A figure's head turns on an upright steel tube. This part steers the tube, but must let it slip if someone twists the head. Datum: tube axis, height 0 at the top of a circlip on the tube.

- Tube: 15.96 mm in diameter, with a small conical seat for a ball at height 5, on its rear side.
- Release: a bought M6 spring plunger with a ball, 14 mm long, slips at about 0.25 N m.
- A bearing flange lies above, at height 10.3.
- Drive: a horizontal 4 mm pin pushes fore and aft at height −7.7, 22 to the right of the axis.
- A return spring pulls at height −5.7, 20 to the left.
- Swing ±25°, some 3,000 times a day.
- 12 a year.

The part is a hub with two short arms, and it must turn smoothly on the tube after a slip. I mill it from 10 mm thick aluminium and ream the bore to 16 mm. Between circlip and bearing flange, that thickness leaves 0.3 mm of play.

The hub is 30 mm across, so its wall is 7 mm. That gives the M6 plunger a full 7 mm of thread, at mid-height, where it meets the ball's seat.

Both loads act below the part. A reamed 4 mm hole at 22 mm takes a pressed pin that hangs down to the drive, and a 3 mm hole at 20 mm takes the spring's anchor. At the slip torque, the drive pin sees 0.25 N m / 22 mm = 11 N, plus the return spring's pull. Arms 10 mm wide keep 3 mm of metal beside the larger hole, ample for that. Fillets of 4 mm join arms and hub and suit the cutter.

The model, in FreeCAD:

```python
"""Tiller."""

import FreeCAD as App
import Part
from FreeCAD import Vector

DOWN = Vector(0, 0, -1)
FRONT = Vector(0, -1, 0)
NECK_TUBE_D = 16
TILLER_T = 10
TILLER_W = 10
TILLER_ARM = 22
TILLER_TAIL = 20


def bore(at, along, d, depth):
    """A drilled hole."""
    return Part.makeCylinder(d / 2, depth, at, along)


def through(x, y, d, thickness):
    return bore(Vector(x, y, thickness), DOWN, d, thickness)


TILLER_HOLES = [through(0, 0, NECK_TUBE_D, TILLER_T), through(-TILLER_ARM, 0, 4, TILLER_T), through(TILLER_TAIL, 0, 3, TILLER_T),
                bore(Vector(0, 15, TILLER_T / 2), FRONT, 6, 8)]

r = TILLER_W / 2
slot = Part.Wire([
    Part.LineSegment(Vector(-TILLER_ARM, -r, 0), Vector(TILLER_TAIL, -r, 0)).toShape(),
    Part.Arc(Vector(TILLER_TAIL, -r, 0), Vector(TILLER_TAIL + r, 0, 0), Vector(TILLER_TAIL, r, 0)).toShape(),
    Part.LineSegment(Vector(TILLER_TAIL, r, 0), Vector(-TILLER_ARM, r, 0)).toShape(),
    Part.Arc(Vector(-TILLER_ARM, r, 0), Vector(-TILLER_ARM - r, 0, 0), Vector(-TILLER_ARM, -r, 0)).toShape(),
])
arms = Part.Face(slot).extrude(Vector(0, 0, TILLER_T))
tiller = Part.makeCylinder(15, TILLER_T).fuse(arms).removeSplitter()

# the upright edges where the arms meet the round middle
corners = [e for e in tiller.Edges
           if abs(e.CenterOfMass.z - TILLER_T / 2) < 1e-6 and abs(e.CenterOfMass.x) < 15]
tiller = tiller.makeFillet(4, corners)
tiller = tiller.cut(TILLER_HOLES)

result = tiller
Part.show(result)
```
